- Job: carries the magnets of a joint motor and passes their torque to the reducer's hollow input shaft.
- Datum: front end of the magnet ring, depths running backward.
- Magnet ring: bore 47 mm, from 0 to 28. Its last 7 mm may hang free on its own sleeve.
- Input shaft, entering from the front: 17 mm, ends at 29.5, with a straight knurl of 17.08 from 19 to 22.5.
- Ball bearing 20 x 32 x 7, from 22.5 to 29.5; its inner ring is 23.8 outside. The fixed bearing carrier around it is 35 mm across and starts at 22.5.
- Encoder disc: bore 20.06, from 29.5 to 31.7.
- A 13.94 mm tube runs through the middle at a different speed.
- The reducer's fixed back face lies at -0.5.
- 6.4 N m peak, 3,000 rpm; low inertia matters.
- 700 a year.

Everything here is round and shares one axis, so the part is turned from 7075 bar, which is light and strong enough for thin walls.

The drum is 46.94 mm outside, leaving 0.06 for adhesive, and 21 mm long. At 6.4 N m the bond sees 6.4 / (2π x 0.0235² x 0.021) = 88 kPa, so the magnets' last 7 mm can overhang the bearing. The drum's wall is 1.5 mm and its web 2 mm. Eight 9 mm holes on a 33.3 mm circle take more weight out of the web.

The web and a 22.6 mm shoulder lie over the input shaft's knurl, where the hub is thickest. The shoulder is smaller than the inner ring's 23.8, so it touches only that ring, and its 1.5 mm length keeps the web off the fixed carrier.

Behind it, one 20.01 mm seat takes bearing and encoder disc. The bore steps down to 14.6 at 29.5: the input shaft's end stops there, and the tube keeps 0.33 mm all round.

The model, in build123d:

```python
"""Rotor shaft 78. Drawn along Z, its back toward -Z; the front end of the magnet ring lies at z = -26."""

from collections import namedtuple
from functools import cache
from build123d import *
from build123d.topology import SkipClean

GLUE_GAP = 0.06
PRESS = 0.02
LEAD_IN = 0.4
Bearing = namedtuple("Bearing", "name bore outside width race")
B6804 = Bearing("6804", 20, 32, 7, 23.8)
Module = namedtuple("Module", "d length ring housing skirt bore screw circle count boss collar out_screw out_circle out_count pilot "
                              "tail tube shaft bearing stator stator_bore drum cup nest overhang encoder rated peak rpm grams")
M78 = Module(78, 79, 2, (24, 56), 0, 64, 3, 70, 6, 60, 63, 4, 52, 6, 24, 40, 14, 17, B6804, 64, 54, 47, 44, None, 7, 36, 40, 136, 120, (195, 205, 22, 167, 79))
ROTOR_DISC = (0.9, 1.7)
WINDING_HEAD = 1.5
WINDING_ROOM = 0.5
CUT = Mode.SUBTRACT


def outline(*corners):
    """A polygon of (u, v) or (u, v, corner radius)."""
    face = Face(Wire.make_polygon([(c[0], c[1], 0) for c in corners]))
    for u, v, radius in (c for c in corners if len(c) == 3):
        face = face.fillet_2d(radius, [face.vertices().sort_by_distance((u, v, 0))[0]])
    return face if face.normal_at().Z > 0 else -face


def spun(*profile):
    """A profile of (radius, z) revolved about Z."""
    return Solid.revolve(Plane.XZ * outline(*profile), 360, Axis.Z)


def stepped(outside, inside, broken=LEAD_IN):
    """The half section of a turned piece from its lists of (diameter, from depth, to depth), with the sharp corners broken."""
    points = [(d / 2, -z) for d, *ends in outside for z in ends] + [(d / 2, -z) for d, *ends in reversed(inside) for z in reversed(ends)]
    section = []
    for a, b, c in zip(points[-1:] + points, points, points[1:] + points[:1]):
        before, after = Vector(*b) - Vector(*a), Vector(*c) - Vector(*b)
        if broken and b[0] and before.cross(after).Z < 0 and min(before.length, after.length) > 3.5 * broken:
            section += [tuple(Vector(*b) - before.normalized() * broken)[:2], tuple(Vector(*b) + after.normalized() * broken)[:2]]
        else:
            section.append(b)
    return section


def bolt_circle(d, count, z=0, offset=0.5):
    return [Rot(0, 0, 360 * (k + offset) / count) * Pos(d / 2, 0, z) for k in range(count)]


def holes(cutter, places):
    with SkipClean():
        add([place * cutter for place in places], clean=False, mode=CUT)


def plain_hole(d, depth, above=0):
    return spun((0, above), (d / 2, above), (d / 2, -depth), (0, -depth))


def bearing_front(m):
    return m.housing[1] - 0.5 - m.bearing.width


def drum_end(m):
    return bearing_front(m) - 1.5


def lamination(m):
    """Depths between which stator iron and magnets lie."""
    return m.housing[0] + WINDING_ROOM + WINDING_HEAD, drum_end(m) + m.overhang


def rotor_shaft_section(m):
    first, last = lamination(m)[0], drum_end(m)
    front, end = bearing_front(m), m.housing[1] + ROTOR_DISC[1]
    hub = [(m.cup, first, last - 2), (m.shaft, last - 2, m.housing[1] - 0.5)] if m.cup else [(m.shaft, first, m.housing[1] - 0.5)]
    return stepped([(m.drum - GLUE_GAP, first, last), (m.bearing.bore + 2.6, last, front), (m.bearing.bore + PRESS / 2, front, end)],
                   [*hub, (m.tube + 0.6, m.housing[1] - 0.5, end)], 0.3)


def rotor_windows(m):
    """Diameter and places of the holes that lighten the rotor's web."""
    room = (m.cup or 0) / 2 - m.bearing.bore / 2 - 1.3
    return (min(round(room - 2), 10), bolt_circle(m.cup - room, 8)) if room > 6 else (0, [])


@cache
def make_rotor_shaft(m):
    d, places = rotor_windows(m)
    with BuildPart() as shaft:
        add(spun(*rotor_shaft_section(m)))
        if places:
            holes(plain_hole(d, m.length), places)
    return shaft.part


result = make_rotor_shaft(M78)
```
